This frame carries the three NH3 links, switch, drive and four cable terminals of a 500 V, 630 A plug-in feeder. From its front field's lower left corner (x right, y back, z up), 75 mm high link bodies centre on x 200, 320 and 440, z 122, with contact feet backed at y 120; a switch slide runs 26 mm sideways behind them on guides at x 196 and 436, z 70 and 118, and M12 terminals stand at x 536, z 70, 120, 170 and 220. The drive bolts to a face at y 130 at x 69 and 147, z 91 and 197, and brings 250 N from a grip 268 mm further forward; a shell closes the back at y 232, 300 W leaves by natural draught, and 3,000 are needed a year.

Links come out forwards and the switch goes in from behind, so one 3 mm deck at y 130 splits the housing into two rooms, each formed by its own core of an injection mould. PA6-GF30 V0 insulates, resists flame and holds tapping screws.

Each room is about 100 mm deep. At 0.6 degrees of draft its walls grow from 2.5 mm at the mouth to 3.5 mm at the deck, and the 4 mm partitions beside the links thin to 2 mm at the front.

The grip's force puts 250 × 0.268 = 67 N m on the deck. Across the 78 mm between the drive's screws that is 860 N a pair, so 4 mm beams tie their bosses to the left wall.

The rear shell's bosses stand 99 mm tall. They are cored from the front, which leaves walls of about 2.5 mm instead of a solid 12 mm that would sink. Slots in floor and roof let air rise past the links.

CAD program (build123d, mm):

```python
"""Housing."""

from contextlib import contextmanager
from math import cos, radians, sin, tan
from build123d import *

TIER = 200
WALL, RIM, RIB, DRAFT, PLAY = 3, 2.5, 4, 0.6, 0.3
COVE, ROOT, SMALL_ROOT = 1.5, 1, 0.75  # inside radii of the mouldings
BOSS = 10
BOSS_GRIP = 19
PILOT = 4
SMALL_BOSS, SMALL_PILOT, SMALL_CLEAR = 8.5, 3.4, 4.5  # for 4.2 screws
LEFT, RIGHT, FLOOR, TOP, FRONT, BACK = 22, 557, 8, 248, 30, 232
REAR_EDGE = [(224, FLOOR), (BACK, 24), (BACK, TIER), (218, TOP)]
FLANGE_Y, FLANGE_ENDS = (33, 36.3), (5, 585)
VENT_PITCH, VENT_W, TOP_VENT_Y, FLOOR_VENT_Y = 9, 4.5, (44, 95), (38, 80)
TOP_VENTS, FLOOR_VENTS = [(58.5, 11), (177, 18), (368, 21)], [(62, 11), (224, 11), (375, 1), (404, 9)]  # first x, count
BAR_VENTS, BAR_VENT_Y = [(177, 34)], (197, 217)  # air for the bars
SWITCH_VENTS, SWITCH_VENT_Y = [(249, 2), (369, 2)], (145, 190)  # air for the switch, between the arc chambers
FIXING_HOLES = [(12, 209), (575, 209), (575, 25)]  # for the switchboard's M6 screws
TOP_HOLES = [(42, 97, 15), (48, 56, 9), (338, 114, 10), (341, 210, 10), (508, 211, 6), (414, 197, 4), (444, 197, 4),
             (429, 157, 4), (38, 211, 3.5), (45, 211, 3.5), (527, 211, 3.5), (534, 211, 3.5)]  # x, y, diameter
TOP_SLITS, TOP_SLIT = [(259, 145), (342, 145)], (27, 3.5)
LIFT_HOLE = [(39, 178), (39, 158), (57, 158), (110, 186), (110, 197), (50, 197), (50, 178)]
LIFT_POCKET = (118, 216)  # x of its wall, z of its floor
TONGUE = [(60, 0), (60, 39), (91, 69), (115, 69), (146, 39), (146, 0)]
SIDE_HOLES = [(159, 175, 74, 90), (221, 226, 193, 199), (60, 104, 196, 199.5), (203, 214, 242, TOP)]
SIDE_NOTCH = [(177, 222), (183, 222), (186, TOP), (173, TOP)]
CABLE_MOUTH, END_LUGS_Y = (56, BACK, 13, 240), (68, 207)
DECK = (130, 133)  # the wall between fuses and switch
PARTITIONS_X, PARTITION_TOP, END_WALL_X, SWITCH_WALL_X = (160, 246.5, 362), 186, 498.5, 492.5
POLE_WALLS_X, LINK_GUIDE, LINK_GUIDE_X, LINK_RAMP = (270, 395), (16, 5), -33, (66, 80, 3.6)
SHELL_SCREWS = [(40, 31), (40, 185), *[(x, 31) for x in POLE_WALLS_X], (175, 190), (326, 190), (522, 95), (522, 195)]
DRIVE_WINDOW, FLAG_SLOT, PLUG_HOLE = (55, 157.6, 107.5, 180.5), (364.5, 417, 106.3, 126), (40, 50, 42, 66)
LOOM, LOOM_Y, LOOM_Z, LOOM_RIBS_X = 6.4, 44, 228, (163, 226.5, 435.5)  # harness forks
LOOM_DROP, LOOM_RISE = (36, 209), (508, 145)
STEP = 4
STRIP_SCREWS = [(19.5, 225, 5), (570.5, 225, 5 + STEP)]  # x, z, y under the head
POST_SCREWS, POST_SEAT_Y = [(13.5, z) for z in (35, 100, 165)], (30.2, 32.5)
LOCK = (570.5, 100)
LOCK_STEM = 12
KEEPER_Y = (26.4, 29.4)
PIVOT = (108, 55)
STROKE = 26
SIDE_Z = (113, 175)
EAR_SCREW = (39, 22)
SLIDE_Y = (157, 171)
SPINE = (161.5, 482.5, 60, 128)
SLIDE_GUIDES = [(x, z) for x in (196, 436) for z in (70, 118)]
BUFFER = (13, 26)
BUFFER_T = 8
ON_FACE, ON_FACE_Y, ON_ROOT = (383.5, 401, 92, 105), 8, (382, 402.3, 72, FLAG_SLOT[2])
BAR_W = 32
BAR_T = 8
FUSES_X = (200, 320, 440)
FUSE_Z = 122
CLIPS_APART = 80
FUSE_BODY = 75
NEUTRAL_X = (266, 386)
NEUTRAL_ROW = 194
TERMINALS_Z = (70, 120, 170, 220)
TERMINAL_PITCH = 50
FOOT_Y = 112
LOAD_Y = 200
BLADE_X = (-16, 8)
JAW_RISE = 28
CONTACT_EAR = 24
CHUTE_SCREW = (-27, 5)
COVER_SCREWS = [(542, 95), (542, 195)]
SLOPE = tan(radians(DRAFT))
LINE_ROW, LOAD_ROW = (FUSE_Z + s * (CLIPS_APART + BAR_W) / 2 - JAW_RISE for s in (-1, 1))
BREAKS = [(x, z) for x in FUSES_X for z in (LINE_ROW, LOAD_ROW)] + [(x, NEUTRAL_ROW) for x in NEUTRAL_X]
JAWS = [(x, z + JAW_RISE) for x, z in BREAKS]
CONTACT_SCREWS = [(x + s * CONTACT_EAR, z) for (x, z), sides in zip(JAWS, [(-1, 1)] * 6 + [(-1,), (1,)]) for s in sides]
SLIDE_MID = sum(SLIDE_Y) / 2
BARRIER_Y = 2 * SLIDE_MID - DECK[1]


def polar(radius, angle, about=(0, 0)):
    return about[0] + radius * cos(radians(angle)), about[1] + radius * sin(radians(angle))


EARS_Z = (SIDE_Z[0] - EAR_SCREW[1], SIDE_Z[1] + EAR_SCREW[1])
BUFFERS_X, BUFFER_Z = (SPINE[0] - BUFFER_T, SPINE[1]), EARS_Z[0]
PLANES = {"X": Plane.YZ, "Y": Plane.XZ, "Z": Plane.XY}
OUT = Mode.SUBTRACT


@contextmanager
def pad(axis, start, end, lean=0, mode=Mode.ADD, within=None, root=0, nose=0):
    """Extrudes the sketch of its block along an axis; with lean (draft) it narrows from start to end.
    root is the radius in which it meets the piece, nose the radius round its end."""
    way = getattr(Axis, axis).direction
    with BuildSketch(Plane(way * start, PLANES[axis].x_dir, PLANES[axis].z_dir), mode=Mode.PRIVATE) as drawn:
        yield
    bodies = [Solid.extrude(face, way * (end - start)) for face in drawn.sketch.faces()]
    if lean:
        neutral = Plane(way * start, z_dir=way * (end - start))
        bodies = [b.draft([f for f in b.faces() if abs(f.normal_at().dot(way)) < 0.5], neutral, lean) for b in bodies]
    if nose:
        bodies = [b.fillet(nose, b.faces().sort_by(Axis((0, 0, 0), way * (end - start)))[-1].edges()) for b in bodies]
    add([b & within for b in bodies] if within else bodies, mode=mode)
    if root:
        round_root(root)


def round_root(radius):
    """Fillets the inside corners that the last feature made."""
    new, normals = set(edges(Select.LAST)), {}
    for face in faces():
        for edge in (e for e in face.edges() if e in new):
            normals.setdefault(edge, []).append(face.normal_at(edge @ 0.5))
    fillet([edge for edge, sides in normals.items() if sides[0].cross(sides[-1]).dot(edge % 0.5) < -0.5], radius)


def pocket(axis, start, end, lean=0, nose=0):
    return pad(axis, start, end, lean, OUT, nose=nose)


def rect(u0, u1, v0, v1, r=0, grow=0, mode=Mode.ADD):
    size = abs(u1 - u0) + 2 * grow, abs(v1 - v0) + 2 * grow
    with Locations(((u0 + u1) / 2, (v0 + v1) / 2)):
        RectangleRounded(*size, r, mode=mode) if r else Rectangle(*size, mode=mode)


def rects(places, width, height, mode=Mode.ADD):
    with Locations(*places):
        Rectangle(width, height, mode=mode)


def discs(places, diameter, mode=Mode.ADD):
    with Locations(*places):
        Circle(diameter / 2, mode=mode)


def slots(places, length, width, turn=0):
    with Locations(*places):
        SlotOverall(length, width, rotation=turn)


def outline(corners, r=0, mode=Mode.ADD):
    """A polygon; a corner's third number is its own radius."""
    face = Face(Wire.make_polygon([c[:2] for c in corners]))
    for u, v, radius in ((*c, r)[:3] for c in corners):
        if radius:
            face = face.fillet_2d(radius, [face.vertices().sort_by_distance((u, v, 0))[0]])
    add(face if face.normal_at().Z > 0 else -face, mode=mode)


def bosses(places, start, end, depth, diameter=SMALL_BOSS, pilot=SMALL_PILOT, root=0):
    with pad("Y", start, end, DRAFT, root=root):
        discs(places, diameter + 2 * SLOPE * abs(end - start))
    with pocket("Y", end, end + (depth if start > end else -depth), DRAFT):
        discs(places, pilot + SLOPE * depth)


def housing_room(mouth, floor):
    with BuildPart() as room:
        with pad("Y", mouth, floor, DRAFT):
            rect(LEFT, RIGHT, FLOOR, TOP, grow=-RIM)
        at_deck = room.edges().filter_by_position(Axis.Y, floor - 1, floor + 1).sort_by(Axis.X)[:-1]  # flat at the cable mouth
        fillet(room.edges().filter_by(Axis.Y, tolerance=1) + at_deck, COVE)
    return room.part


def vents(groups):
    return [first + VENT_PITCH * i for first, count in groups for i in range(count)]


def vent_row(groups, span):
    slots([(x, sum(span) / 2) for x in vents(groups)], span[1] - span[0], VENT_W, 90)


def flange_holes():
    discs([s[:2] for s in STRIP_SCREWS], PILOT)
    discs(POST_SCREWS, SMALL_CLEAR)
    discs(FIXING_HOLES, 6.6)
    discs([LOCK], LOCK_STEM + 2)
    rects([LOCK], 6.5, 27)


def flange_recesses():
    """They keep the post's screw heads and the lock's tail off the face that seats on the switchboard"""
    with BuildPart() as room:
        with pad("X", FLANGE_ENDS[0], POST_SCREWS[0][0] + 4.2, DRAFT):
            for _, z in POST_SCREWS:
                rect(POST_SEAT_Y[1], FLANGE_Y[1] + 1, z - 5, z + 5)
        with pad("X", FLANGE_ENDS[1], RIGHT, DRAFT):
            rect(KEEPER_Y[1], FLANGE_Y[1] + WALL, LOCK[1] - 15, LOCK[1] + 15)
    return room.part


def on_post(root, wall=0):
    """Its end bears the printed red I, which the green flag covers in OFF only: a broken flag shows ON"""
    with BuildPart() as post:
        for y, box in ((root, ON_ROOT), (ON_FACE_Y + wall, ON_FACE)):
            with BuildSketch(Plane.XZ.offset(-y)):
                rect(*box, r=ROOT * bool(wall), grow=-wall)
        loft()
    return post.part


def blade_slots(places, beside, above):
    rects([(x + sum(BLADE_X) / 2, z) for x, z in places], BLADE_X[1] - BLADE_X[0] + 2 * beside, BAR_T + 2 * above)


def chute_screws(side):  # from the front (1) or from behind (-1)
    return [(x + CHUTE_SCREW[0], z + side * CHUTE_SCREW[1]) for x, z in BREAKS]


def fork_mouth(u, v, toward, bundle=LOOM):
    """A notch that the harness is pressed into."""
    slots([polar(7, toward, (u, v))], 14 + bundle, bundle, toward)


def ear_screws():
    return [(PIVOT[0] + s * EAR_SCREW[0], z) for z in (SIDE_Z[0] - EAR_SCREW[1], SIDE_Z[1] + EAR_SCREW[1]) for s in (-1, 1)]


inside, stop = (FLOOR + 1, TOP - 1), BUFFERS_X[0] - STROKE
with BuildPart() as shell:
    with pad("X", LEFT, RIGHT):
        outline([(FRONT, FLOOR), *REAR_EDGE, (FRONT, TOP)])
    fillet(shell.edges().filter_by(Axis.Y).group_by(Axis.Z)[-1].sort_by(Axis.X)[0], WALL)
with BuildPart() as housing:
    add(shell.part)
    add([housing_room(FRONT, DECK[0]), housing_room(BACK, DECK[1])], mode=OUT)
    with pad("Z", FLOOR, TOP - 8):  # flanges for hinge post, lock and top strip
        for side, sunk, tip in zip((LEFT, RIGHT), (LEFT + 1, RIGHT - 1), FLANGE_ENDS):
            outline([(sunk, FLANGE_Y[0]), (tip, FLANGE_Y[0]), (tip, FLANGE_Y[1] - SLOPE * abs(tip - side)), (side, FLANGE_Y[1], ROOT),
                     (side, FLANGE_Y[1] + WALL), (sunk, FLANGE_Y[1] + WALL)])
    with pad("Y", FLANGE_Y[0], POST_SEAT_Y[0], DRAFT):
        for _, z in POST_SCREWS:
            rect(FLANGE_ENDS[0], LEFT - WALL, z - 7.5, z + 7.5)
    with pad("Y", FLANGE_Y[0], KEEPER_Y[0], DRAFT):
        rect(RIGHT - 2, FLANGE_ENDS[1] - 1, LOCK[1] - 17.5, LOCK[1] + 17.5)
    add(flange_recesses(), mode=OUT)
    for x, z, y in STRIP_SCREWS:
        with pad("Y", FLANGE_Y[0], y + WALL, DRAFT):
            discs([(x, z)], BOSS - 0.1)
    with pad("Y", DECK[0], FRONT + 4, DRAFT, root=ROOT):  # fuse bays and harness forks
        for x in PARTITIONS_X:
            rect(x - RIB / 2, x + RIB / 2, inside[0], PARTITION_TOP)
        rect(END_WALL_X - RIB / 2, END_WALL_X + RIB / 2, *inside)
        for x in LOOM_RIBS_X:
            rect(x - RIB / 2, x + RIB / 2, LOOM_Z - 11, inside[1])
        rect(LEFT + 1, LOOM_DROP[0] + 11, LOOM_DROP[1] - RIB / 2, LOOM_DROP[1] + RIB / 2)
        rect(END_WALL_X, LOOM_RISE[0] + 8, LOOM_RISE[1] - RIB / 2, LOOM_RISE[1] + RIB / 2)
    with pad("Y", DECK[1], LOAD_Y, DRAFT, root=ROOT):  # wall between switch and terminals; the load bars lie on its edge
        rect(SWITCH_WALL_X - RIB / 2, SWITCH_WALL_X + RIB / 2, *inside)
    with pad("Y", DECK[1], BARRIER_Y, DRAFT, root=ROOT):  # walls between the poles' line sides
        for x in POLE_WALLS_X:
            rect(x - RIB / 2, x + RIB / 2, inside[0], SPINE[2] - 2)
    with pad("Y", DECK[1], LOAD_Y + BAR_T - 0.5, DRAFT, root=ROOT):  # wall between mechanism and switch
        for span in ((inside[0], SPINE[2] - 2), (SPINE[3] + 2, EARS_Z[1] + RIB)):
            rect(PARTITIONS_X[0] - RIB / 2, PARTITIONS_X[0] + RIB / 2, *span)
    with pad("Y", DECK[1], BACK, DRAFT, root=ROOT):  # barriers between the terminals
        for z in TERMINALS_Z:
            rect(SWITCH_WALL_X - 1, RIGHT - 1, z - (TERMINAL_PITCH + RIB) / 2, z - (TERMINAL_PITCH - RIB) / 2)
    with pad("Y", DECK[1], BACK, DRAFT, within=shell.part, root=ROOT):  # closed pocket under the lifting hole
        rect(LEFT + 1, LIFT_POCKET[0] + RIB, LIFT_POCKET[1] - RIB, LIFT_POCKET[1])
        rect(LIFT_POCKET[0], LIFT_POCKET[0] + RIB, LIFT_POCKET[1], inside[1])
    with pad("Y", DECK[0], FOOT_Y + BAR_T, DRAFT, root=ROOT):  # seats of the fixed contacts
        rects([(x + s * 13, z) for x, z in JAWS for s in (-1, 1)], WALL, 24)
        rects([(x + s * 17, z) for x, z in JAWS for s in (-1, 1)], 8, WALL)
    add(on_post(DECK[0]))
    round_root(ROOT)
    guides = [(s, FUSE_Z + s * (FUSE_BODY + PLAY) / 2) for s in (-1, 1)]
    with BuildPart(mode=Mode.PRIVATE) as ribs:  # their ramps centre a link before its blades meet the jaws
        with pad("Y", DECK[0], LINK_RAMP[0], DRAFT):
            rects([(x + LINK_GUIDE_X, z + s * LINK_GUIDE[1] / 2) for x in FUSES_X for s, z in guides], *LINK_GUIDE)
        with pocket("X", LEFT, RIGHT):
            for s, z in guides:
                outline([(LINK_RAMP[0], z), (LINK_RAMP[1], z), (LINK_RAMP[0], z + s * LINK_RAMP[2])])
    add(ribs.part)
    round_root(SMALL_ROOT)
    add(on_post(DECK[1], RIM), mode=OUT)
    bosses(CONTACT_SCREWS, DECK[0], FOOT_Y + BAR_T, 13, BOSS, PILOT, ROOT)
    with pad("Y", DECK[1], SLIDE_Y[0] - 1, DRAFT, root=ROOT):  # beams under the mechanism
        for z, end in zip(EARS_Z, (175, PARTITIONS_X[0])):
            rect(LEFT + 1, end, z - RIB / 2, z + RIB / 2)
    with pad("Y", DECK[1], SLIDE_Y[1] - 0.5, DRAFT, root=ROOT / 2):  # the slide's buffer lands here in ON
        rect(stop - 42, stop, BUFFER_Z - RIB / 2, BUFFER_Z + RIB / 2)
        rects([(stop - RIB / 2, BUFFER_Z)], RIB, BUFFER[1] + 2)
    bosses(ear_screws(), DECK[1], SLIDE_Y[0] - 1, SLIDE_Y[0] - 1 - DECK[0], BOSS, PILOT, ROOT)
    with pad("Y", DECK[1], DECK[1] + 12, DRAFT):
        discs(COVER_SCREWS, SMALL_BOSS)
    with pocket("Y", DECK[0], DECK[0] + 12, DRAFT):
        discs(COVER_SCREWS, SMALL_PILOT + 0.1)
    with pad("Y", DECK[1], SLIDE_Y[0] - PLAY, DRAFT, root=ROOT):  # the slide runs on these shoulders
        rects(SLIDE_GUIDES, WALL, 17)
    bosses(SLIDE_GUIDES, DECK[1], SLIDE_Y[1] + PLAY, 20, BOSS, PILOT, ROOT)
    bosses(SHELL_SCREWS, DECK[1], BACK, 20, 12, PILOT, ROOT)
    with pocket("Y", DECK[0], SLIDE_Y[1] - BOSS_GRIP, DRAFT):  # long bosses are cored from the front
        discs(SLIDE_GUIDES, 6)
    with pocket("Y", DECK[0], BACK - BOSS_GRIP, DRAFT):
        discs(SHELL_SCREWS, 9)
    with pocket("Y", DECK[0] - COVE, DECK[1] + COVE):
        blade_slots(BREAKS, PLAY, PLAY)
        discs(chute_screws(1), SMALL_CLEAR)
        for window in (DRIVE_WINDOW, FLAG_SLOT):
            rect(*window)
        for z in TERMINALS_Z:  # for a socket spanner and the sensor's leads
            rect(END_WALL_X + RIB, RIGHT - 6, z - 17, z + 17, r=3)
    with pocket("Y", 0, FLANGE_Y[1]):
        flange_holes()
    with pocket("Z", TOP, TOP - RIB):
        for x in vents(TOP_VENTS):  # slots stop short of the top strip's tongue
            start = TOP_VENT_Y[0] + max(0, min(x - TONGUE[1][0] + 2, TONGUE[4][0] - x + 2, TONGUE[2][1] - TONGUE[1][1]))
            slots([(x, (start + TOP_VENT_Y[1]) / 2)], TOP_VENT_Y[1] - start, VENT_W, 90)
        for x, y, diameter in TOP_HOLES:
            discs([(x, y)], diameter)
        slots(TOP_SLITS, *TOP_SLIT)
        outline(LIFT_HOLE, 3)
        outline([(x, y + 2 * PLAY) for x, y in TONGUE], 12)
        rect(LEFT + WALL, LEFT + 11, SIDE_NOTCH[0][0], SIDE_NOTCH[1][0])
    with pocket("Z", FLOOR, FLOOR + RIB):
        vent_row(FLOOR_VENTS, FLOOR_VENT_Y)
        vent_row(BAR_VENTS, BAR_VENT_Y)
        vent_row(SWITCH_VENTS, SWITCH_VENT_Y)
    with pocket("X", LEFT, LEFT + RIB):
        for hole in SIDE_HOLES:
            rect(*hole)
        outline(SIDE_NOTCH)
    with pocket("X", RIGHT, RIGHT - RIB):
        rect(*CABLE_MOUTH)
        rect(*PLUG_HOLE)
    with pad("X", RIGHT, RIGHT + 16, DRAFT):  # lugs for the switchboard's cable shroud
        for y in END_LUGS_Y:
            rect(y, y + WALL, CABLE_MOUTH[3], TOP)
    with pocket("X", LOOM_RIBS_X[0] - RIB, END_WALL_X + RIB):
        fork_mouth(LOOM_Y, LOOM_Z, 180)
    for (x, z), bundle in ((LOOM_DROP, LOOM), (LOOM_RISE, LOOM - 0.8)):
        with pocket("Z", z - RIB, z + RIB):
            fork_mouth(x, LOOM_Y, 270, bundle)

result = housing.part
```
